A levelling valve needs one moving part that opens the supply when a lever presses it and lets air out when the lever lifts. Heights count from the valve's seat: a 3.2 mm throat, a 6 mm guide from 4 to 13 mm, then a 14 mm vented bore up to a plate at 28 mm with an 8 mm hole. Shut, the part touches a rubber poppet at the seat and the lever's flat underside at 38.2 mm. It goes 2.7 mm down and 1.3 mm up, and must stop itself both ways. A return spring, 10.5 mm inside and 12.5 outside, stands on the bore's floor. An O-ring of 4 x 1 mm seals the guide against 6.9 bar. Quantity: 450 a year.

One turned piece, 38.2 mm long, does both jobs. Its 2.5 mm nose passes the throat and presses the poppet open. A 1.6 mm bore runs up from the nose to a cross hole, so air escapes as soon as the nose leaves the rubber. The cross hole lies 14.2 mm up, above the guide when venting starts.

The body is 5.95 mm in the 6 mm guide. The groove, 4.3 mm in diameter, squeezes the ring by about 15%, which keeps friction low, and it stays inside the guide over the whole travel.

Above it, a 10 mm shoulder lands on the bore's floor after 2.7 mm. A 13.8 mm collar takes the spring and meets the plate after 1.3 mm up. The 6 mm end passes the plate's hole and is rounded where the lever rocks on it. Stainless 303 resists rust and cuts freely, which the bore needs at nine diameters deep.

The part in CadQuery (millimetres):

```python
"""Plunger."""

from math import radians, tan
import cadquery as cq

BREAK = 0.5
POINT = tan(radians(31))  # a drill's point is this much of its radius long
VALVE_H = 44
VALVE_SEAT_Z = 16
SPRING_Z = 29
LIFT = 1.2
OVERTRAVEL = 1.5
PLUNGER_RISE = 2.5
NOSE_D, NOSE_L, NOSE_BORE, NOSE_BORE_L, CROSS_D, CROSS_Z = 2.5, 7.2, 1.6, 14.5, 1.6, 14.2
PLUNGER_D = 5.95
GROOVE_D = 4.3
GROOVE_Z = 8.4
GROOVE_W = 1.3
STOP_D, COLLAR_D, COLLAR_T, BUTTON_D, BUTTON_R = 10, 13.8, 1.5, 6, 2.5
PLUNGER_Z = VALVE_SEAT_Z - LIFT
STOP_Z = SPRING_Z + OVERTRAVEL
COLLAR_Z = VALVE_H - PLUNGER_RISE - COLLAR_T
PIVOT_Z = 64
LEVER_DROP = 11
PLUNGER_L = PIVOT_Z - LEVER_DROP - PLUNGER_Z


def drilled(part, d, depth):
    """A blind hole with its point, up from the origin."""
    point = cq.Solid.makeCone(d / 2, 0, d / 2 * POINT, cq.Vector(0, 0, depth))
    return part.cut(cq.Workplane("XY").circle(d / 2).extrude(depth)).cut(cq.Workplane(obj=point))


collar = COLLAR_Z - PLUNGER_Z
plunger = (
    cq.Workplane("XZ")
    .moveTo(0, 0)
    .lineTo(NOSE_D / 2, 0)
    .lineTo(NOSE_D / 2, NOSE_L)
    .lineTo(PLUNGER_D / 2 - BREAK, NOSE_L)
    .lineTo(PLUNGER_D / 2, NOSE_L + BREAK)
    .lineTo(PLUNGER_D / 2, GROOVE_Z)
    .lineTo(GROOVE_D / 2, GROOVE_Z)
    .lineTo(GROOVE_D / 2, GROOVE_Z + GROOVE_W)
    .lineTo(PLUNGER_D / 2, GROOVE_Z + GROOVE_W)
    .lineTo(PLUNGER_D / 2, STOP_Z - PLUNGER_Z)
    .lineTo(STOP_D / 2, STOP_Z - PLUNGER_Z)
    .lineTo(STOP_D / 2, collar)
    .lineTo(COLLAR_D / 2, collar)
    .lineTo(COLLAR_D / 2, collar + COLLAR_T)
    .lineTo(BUTTON_D / 2, collar + COLLAR_T)
    .lineTo(BUTTON_D / 2, PLUNGER_L)
    .lineTo(0, PLUNGER_L)
    .close()
    .revolve(360, (0, 0, 0), (0, 1, 0))
    .faces(">Z")
    .edges()
    .fillet(BUTTON_R)
)
plunger = drilled(plunger, NOSE_BORE, NOSE_BORE_L)

result = (
    plunger.copyWorkplane(cq.Workplane("YZ", origin=(COLLAR_D / 2, 0, CROSS_Z)))
    .pushPoints([(0, 0)])
    .hole(CROSS_D, COLLAR_D)
)
```
